- Lower half of a robotic mower's floating cover: it takes the knocks and hangs from the top shell. Datum: the ground under the body's middle, nose toward −y.
- Top shell (ASA): meets it at a seam 143.5 mm high, which from y = 60 sweeps up to the tail on a 750 mm radius.
- Twelve screw bosses of the shell, at x = ±70, ±183, ±234, ±238, ±178, ±120 with y = −255, −205, −100, −5, 266, 276. Each ends 22 mm under the skin, or 2 mm above the seam if that is higher.
- Wheels: outer faces at x = ±218, round y = 148. The cover shifts 10 mm any way.
- A dock's tongue enters at the nose, centred on x = 0, toward a funnel 164 mm wide between z = 51 and 98, with its mouth at y = −284.
- Room: 700 × 620 mm in plan.
- Knocks of 1.8 J, pushes of 109 N; sun and frost.
- 12,000 a year.

Knocks come at any point, so the skirt should give and spring back. An unfilled impact copolymer of PP does that, where a stiffer plastic might crack; the plain homopolymer turns brittle near 0 °C. It needs a UV stabiliser against the sun. The wall is 4 mm, and the outline is 635 × 550 mm, rounded at the corners so that the mower slides off what it brushes.

A ledge 3 mm thick turns inward at the seam and stiffens the upper edge. Tabs on it carry twelve hollow towers up to the shell's bosses, with the screws driven from below. PP and ASA shrink and expand differently over this length, so the holes are 5.4 mm for 4.2 mm screws, which gives 0.6 mm each way.

The nose opening is about 153 × 40 mm. It faces forward, across the mould's draw, so a slide forms it. Its outward flare is the slide's draft: through a 4 mm wall it widens the opening by only 0.5 mm a side, so it is the funnel behind that leads the dock's tongue in. The lower rim stands 45 mm above the ground and is tucked in by 2 mm, which thins the wall to 1.9 mm at its edge.

The strip under the nose opening is 12 mm high over a span of about 110 mm, and a low stone can put the whole push on it: 109 × 110 / 8 = 1,500 N·mm. The 4 mm wall alone has a section modulus of 24 mm³ there, which would mean 63 MPa, where PP yields near 25 MPa. A knock there is worse: if the force rises evenly over the cover's 10 mm of shift, 1.8 J peaks at 2 × 1.8 / 0.01 = 360 N, or 4,950 N·mm.

So the strip has two ribs on its inside, 3 mm thick, along its upper and lower edges. Their backs are straight, at y = −297, which makes them 12 mm deep in the middle and 10 mm at the ends of the span. That gives about 240 mm³ at the ends, where it is least: 6 MPa under the push and 21 MPa under the knock. These sums take the ends as held, so the ribs run on about 60 mm past each, until they fade into the curve of the wall. With the cover shifted fully back, the ribs still clear the funnel's mouth by 3 mm. They lie across the mould's draw, so a second slide, inside the nose, forms them. The knock leaves little in hand, and none if the ends turn freely, so it must also be tried on the first mouldings, in frost.

CAD program (CadQuery, mm):

```python
"""Bumper."""

import math
import cadquery as cq

DRAFT = math.tan(math.radians(0.7))  # bosses, ribs and pockets
WIDE_CLEAR = 5.4  # for 4.2 thread-forming screws where two large mouldings meet, whose shrinkage differs
ROOF = [(-320, 136, 46, 3, 5), (-240, 182, 46, 13, -3), (-160, 218, 47, 19, -10), (-80, 244, 47, 21, -16), (0, 261, 43, 19, -11),
        (80, 270, 34, 12, 2), (160, 265, 26, 5, 12), (240, 232, 21, 2, 12), (320, 163, 18, 2, -1)]
FLANK = [(-320, 0.29, 34), (0, 0.28, 36), (320, 0.18, 30)]  # y, lean of the side, size of its blend into the roof
CROWN_X, SHOULDER_X, SHOULDER_W, HAUNCH_W = 200, 150, 100, 45
VALLEY_FRONT, VALLEY_REAR = (93, -240), (142, 160)  # the crease at the foot of each haunch
HAUNCH_START, HAUNCH_RUN = -274, 58
TOP_PLAN, TOP_PLAN_Z = (259, -286, 338, 16, (2.5, 3.7), (3, 6.5)), 140
BUMPER_PLAN = (275, -313, 322, 30, (2.3, 4.4), (2.8, 8))
SKIN, BUMPER_WALL = 3, 4
FOOT_Z, FOOT_EDGE = 45, (2, 6)  # lower rim of the bumper, and its tuck (in, up)
SEAM_Z = 143.5
SEAM_LEVEL_TO = 60
SEAM_R = 750
CREASE_DROP, CREASE_SHARE = 45, (0.09, 0.3, 0.12)  # below the seam; its share of the bumper's lean at nose, side and tail
LEDGE = 8
SLOT_W, SLOT_TOP, SLOT_BOTTOM = 152, 97, 58  # charging slot
NOSE_RIBS = (-297, 3, 57)  # behind the strip under the slot: y of their backs, thickness, top of the upper one
SHELL_SCREWS = [(70, -255), (183, -205), (234, -100), (238, -5), (178, 266), (120, 276)]  # each side


def both(points):
    """Each place and its mirror image across the middle."""
    return [(s * p[0], *p[1:]) for p in points for s in (1, -1)]


def pin(at, d, z0, z1):
    return cq.Workplane("XY", origin=(*at, z0)).circle(d / 2).extrude(z1 - z0)


def boss(at, d, tip, root):
    """d across at its tip, and wider by the draft toward its root, which lies below."""
    height = tip - root
    return cq.Workplane(obj=cq.Solid.makeCone(d / 2 + DRAFT * height, d / 2, height, cq.Vector(*at, root)))


def slab(profile, x0, x1):
    """A side profile of (y, z) extruded across."""
    return cq.Workplane("YZ", origin=(x0, 0, 0)).polyline(profile).close().extrude(x1 - x0)


def prism(circles, z0, z1):
    """The outline drawn taut round circles (x, y, r), listed counter-clockwise, extruded between two heights."""
    ways = [math.atan2(b[1] - a[1], b[0] - a[0]) - math.acos((a[2] - b[2]) / math.dist(a[:2], b[:2])) for a, b in zip(circles, [*circles[1:], circles[0]])]
    on = lambda c, way: (c[0] + c[2] * math.cos(way), c[1] + c[2] * math.sin(way))
    outline = cq.Workplane("XY", origin=(0, 0, z0)).moveTo(*on(circles[0], ways[-1]))
    for k, c in enumerate(circles):
        came, goes = ways[k - 1], ways[k]
        outline = outline.threePointArc(on(c, came + (goes - came) % math.tau / 2), on(c, goes))
        if k < len(circles) - 1:
            outline = outline.lineTo(*on(circles[k + 1], goes))
    return outline.close().extrude(z1 - z0)


def fair(rows, column):
    """The batten curve through one column of evenly spaced rows."""
    step, v, n = rows[1][0] - rows[0][0], [r[column] for r in rows], len(rows)
    bend = [0] * n
    for _ in range(30):
        for k in range(1, n - 1):
            bend[k] = (6 * (v[k - 1] - 2 * v[k] + v[k + 1]) - bend[k - 1] - bend[k + 1]) / 4

    def at(y):
        k = min(max(int((y - rows[0][0]) // step), 0), n - 2)
        t = (y - rows[k][0]) / step
        return v[k] * (1 - t) + v[k + 1] * t + (((1 - t) ** 3 - (1 - t)) * bend[k] + (t ** 3 - t) * bend[k + 1]) / 6
    return at


spine, fall, haunch, shoulder = (fair(ROOF, k) for k in (1, 2, 3, 4))
lean, blend = fair(FLANK, 1), fair(FLANK, 2)


def ease(t):
    t = min(max(t, 0), 1)
    return t * t * (3 - 2 * t)


def crossing(f, inside, outside):
    """Where f changes from negative to positive."""
    a, b = f(inside), f(outside)
    for k in range(60):
        mid = (inside + outside) / 2 if k < 3 or k % 4 == 0 else inside - a * (outside - inside) / (b - a)
        if abs(value := f(mid)) < 1e-5:
            break
        inside, a, outside, b = (mid, value, outside, b) if value < 0 else (inside, a, mid, value)
    return mid


def valley(y):
    (x0, y0), (x1, y1) = VALLEY_FRONT, VALLEY_REAR
    return x1 - (x1 - x0) * ((y1 - y) / (y1 - y0)) ** 2


def steep(y):
    return math.hypot(1, spine(y + 0.5) - spine(y - 0.5))


def roof(x, y):
    t = min(max((abs(x) - valley(y)) / HAUNCH_W, 0), 1)
    swell = haunch(y) * (0.1 + 0.9 * ease((y - HAUNCH_START) / HAUNCH_RUN)) * (1 - (1 - t) ** 3 * (1 + 1.5 * t))
    return spine(y) - fall(y) * (x / CROWN_X) ** 2 + swell + shoulder(y) * ease((abs(x) - SHOULDER_X) / SHOULDER_W)


def reach(plan, x, y):
    """How far out a place lies in a plan outline: 0 in the middle, 1 on it."""
    half, nose, tail, widest, ahead, behind = plan
    (p, q), length = (ahead, widest - nose) if y < widest else (behind, tail - widest)
    u, v = abs(x) / half + 1e-9, abs(y - widest) / length + 1e-9
    k = max(u, v)
    for _ in range(4):
        a, b = (u / k) ** p, (v / k) ** q
        k *= (a + b) ** ((a + b) / (p * a + q * b))
    return k


def above_skin(x, y, z):
    """Roof and flank, blended: negative inside the top shell."""
    a, b, k = (z - roof(x, y)) / steep(y), (reach(TOP_PLAN, x, y) - 1) * TOP_PLAN[0] + lean(y) * (z - TOP_PLAN_Z), blend(y)
    return max(a, b) + (max(k - abs(a - b), 0) / k) ** 3 * k / 6


def skin_z(x, y):
    return crossing(lambda z: above_skin(x, y, z), 60, 330)


def seam_z(y):
    return SEAM_Z + SEAM_R - math.sqrt(SEAM_R ** 2 - max(y - SEAM_LEVEL_TO, 0) ** 2)


def below_seam(rise=0, far=420):
    """All that lies under the seam, raised by so much."""
    at = lambda y: (y, seam_z(y) + rise)
    return (
        cq.Workplane("YZ", origin=(-far, 0, 0))
        .moveTo(*at(-far))
        .lineTo(*at(SEAM_LEVEL_TO))
        .threePointArc(at(far / 2), at(far))
        .lineTo(far, -100)
        .lineTo(-far, -100)
        .close()
        .extrude(2 * far)
    )


def bumper_lines(count=72):
    """Round the bumper from the tail: the way out from the middle, the foot's and the seam's distance along it, the seam's height, the crease's share."""
    out = []
    for k in range(count):
        angle = math.tau * k / count
        dx, dy, turn = -math.sin(angle), math.cos(angle), math.cos(angle) ** 2
        foot = crossing(lambda r: reach(BUMPER_PLAN, r * dx, r * dy) - 1, 150, 450)
        seam = crossing(lambda r: above_skin(r * dx, r * dy, seam_z(r * dy)), 150, 400)
        out.append((cq.Vector(dx, dy, 0), foot, seam + 1, seam_z(seam * dy), CREASE_SHARE[1] * (1 - turn) + CREASE_SHARE[2 if dy > 0 else 0] * turn))
    return out


LINES = bumper_lines()


def ring(place):
    """A closed line round the bumper; place gives (distance, height, inset) from the foot, seam, seam's height and crease's share."""
    spots = [(way, *place(*line)) for way, *line in LINES]
    points = [way * r + cq.Vector(0, 0, z) for way, r, z, _ in spots]
    along = [points[(k + 1) % len(points)] - points[k - 1] for k in range(len(points))]
    points = [p + cq.Vector(-t.y, t.x, 0).normalized() * spot[3] for p, t, spot in zip(points, along, spots)]
    return cq.Wire.assembleEdges([cq.Edge.makeSpline(points, periodic=True, parameters=list(range(len(points) + 1)))])


def skirt(depth=0):
    """The bumper as a solid, so far under its skin: a near upright band to the crease, and a leaning one to above the seam."""
    belt, over = FOOT_Z + FOOT_EDGE[1], 1.2

    def lower(t):
        return ring(lambda foot, seam, z, share: (foot - (foot - seam) * share * (0.7 * t + 0.3 * t * t), belt + (z - CREASE_DROP - belt) * t, depth))

    def upper(t):
        slant = lambda foot, seam, share: math.hypot(1, (foot - seam) * (1 - share) / CREASE_DROP * min(t * 2, 1))
        return ring(lambda foot, seam, z, share: (foot - (foot - seam) * (share + (1 - share) * (0.7 * t + 0.3 * t * t)), z - CREASE_DROP * (1 - t), depth * slant(foot, seam, share)))

    def sides(band):
        """The loft through a band's rings, without its flat ends."""
        return [f for f in cq.Solid.makeLoft(band).Faces() if f.geomType() != "PLANE"]

    bottom = ring(lambda foot, *_: (foot, FOOT_Z - 5 * bool(depth), depth - 0.2 if depth else FOOT_EDGE[0]))
    top = ring(lambda foot, seam, *_: (seam - 30, 230, depth))
    bands = [[bottom, lower(0)], [lower(t / 2) for t in range(3)], [lower(1), *(upper(over * t / 3) for t in (1, 2, 3))], [upper(over), top]]
    faces = [cq.Face.makeFromWires(bottom), *(f for band in bands for f in sides(band)), cq.Face.makeFromWires(top)]
    return cq.Workplane(obj=cq.Solid.makeSolid(cq.Shell.makeShell(faces)).fix())


def shell_seat_z(at):
    """Where a boss of the top shell stands on the bumper."""
    return max(round(skin_z(*at)) - 22, round(seam_z(at[1])) + 2)


def charging_slot():
    """Straight on top, a bowl below, and flared toward the dock."""
    def mouth(y, grow):
        w, top, low = SLOT_W / 2 + grow, SLOT_TOP + grow / 4, SLOT_BOTTOM - grow
        bowl = [(-w, top), (-0.9 * w, top - 0.45 * (top - low)), (-0.72 * w, top - 0.85 * (top - low)), (-0.4 * w, low + 0.5), (0, low)]
        bowl = [cq.Vector(x, y, z) for x, z in [*bowl, *[(-x, z) for x, z in reversed(bowl[:-1])]]]
        return cq.Wire.assembleEdges([cq.Edge.makeSpline(bowl, parameters=list(range(len(bowl)))), cq.Edge.makeLine(bowl[-1], bowl[0])])
    return cq.Workplane(obj=cq.Solid.makeLoft([mouth(BUMPER_PLAN[1] - 47, 7), mouth(BUMPER_PLAN[1] + 23, -2.5)], True))


def nose_ribs():
    """Two ribs that stiffen the strip under the slot, drafted toward their backs; they fade out where the wall curves back."""
    (back, t, top), front = NOSE_RIBS, BUMPER_PLAN[1]
    more = DRAFT * (back - front)
    return [slab([(front, low - more), (back, low), (back, high), (front, high + more)], -130, 130) for low, high in ((0, FOOT_Z + t), (top - t, top))]


def bumper_tab(at):
    out = cq.Vector(at[0] / 1.2, at[1], 0).normalized() * 45
    return [(*at, 9.5), (at[0] + out.x, at[1] + out.y, 16)]


# inside the ledge and its screw tabs
opening = cq.Workplane(obj=cq.Solid.extrudeLinear(ring(lambda foot, seam, *_: (seam, 120, LEDGE)), [], cq.Vector(0, 0, 100)))
for at in both(SHELL_SCREWS):
    opening = opening.cut(prism(bumper_tab(at), 110, 230))

# inside the wall, less the ribs of the nose
room = skirt(BUMPER_WALL).intersect(below_seam(-SKIN))
for rib in nose_ribs():
    room = room.cut(rib)

bumper = skirt().intersect(below_seam()).cut(room).cut(opening).cut(charging_slot())
for at in both(SHELL_SCREWS):  # hollow towers under the top shell's bosses
    bumper = bumper.union(boss(at, 14.5, shell_seat_z(at), 135).cut(below_seam(-1)))
for at in both(SHELL_SCREWS):
    hollow = boss(at, 9.6, shell_seat_z(at) - SKIN, seam_z(at[1]) - 7)
    bumper = bumper.cut(hollow.union(pin(at, WIDE_CLEAR, shell_seat_z(at) - 4, 220)))

result = bumper
```
